Each end of a wound stator tooth needs a cap that guides the wire, and at one end it also carries the coil's two terminals; at 24 a motor, that is 480,000 a year. Heights are from the steel's end face, radii from the motor's axis. The tooth is 5.4 mm wide between radii 21.3 and 31. Its shoe reaches in from there to the bore at 20, inside which the rotor turns, and the steel's back carries on to 35. A 2.1 mm groove in the back ends in a half round centred at 33.6. The coil builds up 4.3 mm of 0.85 mm wire. Two 1.2 mm pins with knurled feet stand at radius 32.6, 7.5 degrees to each side of the tooth, and are later soldered to a board whose underside is at 6 mm. Neighbouring teeth begin 15 degrees from the centreline, and a frame shoulder limits the radius to 34.3. The winding reaches 110 °C.

Soldering heats the pins while they stand in this part, so I mould it in PPS with 40 % glass. Everything draws straight away from the steel's end face, where the mould parts.

A bridge 1.5 mm thick covers the tooth, with 0.8 mm radii for the wire to turn on. With 4.3 mm of winding it comes to 5.8 mm, so the two cheeks are 6 mm high, up to the board. They are 1 mm thick and reach 5.2 and 8 mm to the side, just short of the next tooth's.

The pins' bosses are 3 mm across and 4 mm high, and end at radius 34.1. Their holes are 1.18 mm, for a press fit, and stop 1 mm above the steel, so that plastic insulates the pin's foot. The outer cheek is cut away above each boss to let the wire's end through. A 2 mm peg in the back groove centres the cap and stops it from sliding inward. The cap can still swing about the peg and slide outward, so the winding fixture must hold both cheeks until the coil is wound.

The model, in build123d:

```python
"""Insulator. The cap on one end of a tooth, with the two cheeks that the coil lies between."""

import math
from build123d import *

BORE_D = 70
DOWEL_D = 2
TEETH = 12
TOOTH_W = 5.4
SLOT_IN = 21.3
SLOT_OUT = 31
BACK_GROOVE_AT = 33.6
CAP_T, CHEEK_T, CHEEK_H, LEDGE_OUT, PEG_L = 1.5, 1, 6, 33.7, 2  # insulator: end cap, coil supports, ledge and peg
PIN_HOLE = 1.18
PIN_R = 32.6
PIN_BOSS_D = 3
PIN_BOSS_H = 4
PIN_FOOT = 1


def polar(radius, angle):
    return radius * math.cos(math.radians(angle)), radius * math.sin(math.radians(angle))


HALF_PITCH = 180 / TEETH
PIN_XY = [polar(PIN_R, 90 + side * HALF_PITCH / 2) for side in (-1, 1)]  # start and finish of a coil
CAP_R = 0.8
CHEEKS = [(SLOT_IN - CHEEK_T / 2, 5.2), (SLOT_OUT + CHEEK_T / 2, 8)]  # height along the tooth, and reach to the side


def insulator_foot():
    """The two pin bosses and the ledge between them, which lie on the yoke."""
    with BuildPart() as foot:
        with BuildSketch():
            with Locations(*PIN_XY):
                Circle(PIN_BOSS_D / 2)
            Rectangle(BORE_D, 2 * SLOT_OUT, mode=Mode.SUBTRACT)
        extrude(amount=PIN_BOSS_H)
        with BuildSketch():
            with Locations((0, LEDGE_OUT)):
                Rectangle(2 * PIN_XY[0][0], LEDGE_OUT - SLOT_OUT - CHEEK_T / 2, align=(Align.CENTER, Align.MAX))
        extrude(amount=PIN_FOOT)
    return foot.part


with BuildPart() as insulator:
    with BuildSketch(Plane.XZ.offset(-CHEEKS[0][0])) as cap:
        Rectangle(TOOTH_W, CAP_T, align=(Align.CENTER, Align.MIN))
        fillet(cap.vertices().group_by(Axis.Y)[-1], CAP_R)
    extrude(amount=CHEEKS[0][0] - CHEEKS[1][0])
    for y, reach in CHEEKS:
        with BuildSketch():
            with Locations((0, y)):
                Rectangle(2 * reach, CHEEK_T)
        extrude(amount=CHEEK_H, taper=0.6)
    add(insulator_foot())
    with BuildSketch():  # peg, in the tooth's back groove
        with Locations((0, BACK_GROOVE_AT)):
            Circle(DOWEL_D / 2)
        Rectangle(BORE_D, 2 * LEDGE_OUT, mode=Mode.INTERSECT)
    extrude(amount=-PEG_L)
    with Locations(*[(x, y, PIN_BOSS_H) for x, y in PIN_XY]):
        Box(PIN_BOSS_D + 0.2, 2 * PIN_BOSS_D, CHEEK_H, align=(Align.CENTER, Align.CENTER, Align.MIN), mode=Mode.SUBTRACT)  # way for the wire's end
        Hole(PIN_HOLE / 2, PIN_BOSS_H - PIN_FOOT)

result = insulator.part
```
